Two matched angular contact bearings, 110 × 170 × 28, sit back to back on a vertical shaft with 16 mm between them. You are designing the ring that keeps their inner rings apart.

The journal is 110 mm, +0 to +0.015. The shaft's shoulder, which supports the first inner ring, is 124 mm in diameter, and the inner rings are about 130 mm outside. Around your ring, and not turning with it, is the outer spacer: bore 156 mm, length 16 mm. The two lengths must match, or the bearings lose their factory preload, which we estimate at up to 4.2 kN once fitted. A lock nut clamps the stack. The shaft turns at up to 200 deg/s, in grease. One per table, 30 a year.

Length is the only critical size here. The ring is turned from 100Cr6 tube, hardened so that its faces do not bed in under the nut, then ground to length. Grinding it together with the outer spacer makes the two 16 mm lengths equal.

The bore is 110.4 mm. That 0.4 mm of play is more than the ring moves in hardening, so the bore needs no grinding and cannot jam on the journal.

The outside is 126 mm: it supports the rings at least as far out as the 124 mm shoulder does, and stays inside their outer edge and 15 mm clear of the outer spacer. With its 0.5 mm chamfers, and 2 mm ones at the bearings' bores, each face touches from 114 to 125 mm in diameter. That is about 2,060 mm² of contact, so even if the nut clamps with ten times the preload, 42 kN makes only 20 MPa.

The part in build123d (millimetres):

```python
"""Azimuth inner spacer."""

from dataclasses import dataclass
from build123d import *

LEAD_IN = 0.5
SPACER_PLAY = 0.4  # more than a spacer moves in hardening
THREAD_PITCH = 2
RELIEF_W = 4
TAIL_LONG = 6
CAN_LIP = 3
SCALE_LIFT = 3
HEAD_GAP = 0.8
BOARD = (64, 26, 1.6)
BOARD_POST = 8


@dataclass(frozen=True, eq=False)
class Drive:
    bore: float  # the pair of angular contact bearings, back to back
    outer: float
    width: float
    balls: int
    spacer: float
    shoulder: float  # abutment diameters on the shaft and in the sleeve
    lip: float
    nut: tuple  # outside diameter, height
    sleeve: float
    seat: tuple  # the sleeve's flange: diameter, from, to
    tail: float  # the shaft's spigot for the hub
    passage: float  # the shaft's bore
    stator: float
    gap: float
    rotor: float
    stack: float
    stack_from: float
    slots: int
    poles: int
    cavity: float  # the hub's bore
    hub_flange: float
    scale: float  # the encoder ring
    face: float  # where the read heads and the stay stand
    hub_end: float
    slip: tuple  # barrel diameter, barrel length, stub diameter, circuits
    stay: tuple  # reach along y, height of its posts
    rated: float
    peak: float
    speed: float
    board_drop: float = 0  # how far under the face the board's posts stand

    @property
    def pair(self):
        return 2 * self.width + self.spacer

    @property
    def relief(self):
        return self.thread_start - RELIEF_W

    @property
    def thread_start(self):
        return self.pair + 1

    @property
    def thread_end(self):
        return self.pair + self.nut[1] + THREAD_PITCH

    @property
    def end(self):
        return self.thread_end + TAIL_LONG

    @property
    def stack_to(self):
        return self.stack_from + self.stack

    @property
    def can_end(self):
        return self.stack_to + CAN_LIP

    @property
    def scale_from(self):
        return self.face + SCALE_LIFT

    @property
    def head_x(self):
        return self.scale / 2 + HEAD_GAP

    @property
    def board_y(self):
        return self.scale / 2 + 2.5 + BOARD[1] / 2

    @property
    def board_z(self):
        return self.face - self.board_drop + BOARD_POST


AZIMUTH = Drive(bore=110, outer=170, width=28, balls=20, spacer=16, shoulder=124, lip=156, nut=(145, 19), sleeve=200, seat=(236, 12, 22), tail=104, passage=76,
                stator=260, gap=200, rotor=168, stack=25, stack_from=100, slots=48, poles=44, cavity=104, hub_flange=194, scale=150, face=144, hub_end=157,
                slip=(72, 175, 36, 78), stay=(-95, 20), rated=30, peak=60, speed=200)


def outline(*points, edge=LEAD_IN):
    """The half section of a round piece from its corners (diameter, z[, chamfer]). Outside corners get a lead-in."""
    spots = [Vector(p[0] / 2, p[1]) for p in points]
    turning = sum(a.cross(b).Z for a, b in zip(spots, spots[1:] + spots[:1]))
    broken = []
    for k, (spot, point) in enumerate(zip(spots, points)):
        back, on = (spots[k - 1] - spot).normalized(), (spots[(k + 1) % len(spots)] - spot).normalized()
        outside = on.cross(back).Z * turning > 0 and spot.X > 0 and abs(on.dot(back)) < 0.1
        size = point[2] if len(point) > 2 else edge * outside
        broken += [spot + back * size, spot + on * size] if size else [spot]
    with BuildSketch(Plane.XZ) as half:
        Polygon(*broken, align=None)
    return half.sketch


d = AZIMUTH

with BuildPart() as spacer:
    revolve(outline((d.bore + SPACER_PLAY, 0), (d.shoulder + 2, 0), (d.shoulder + 2, d.spacer), (d.bore + SPACER_PLAY, d.spacer)), Axis.Z)

result = spacer.part
```
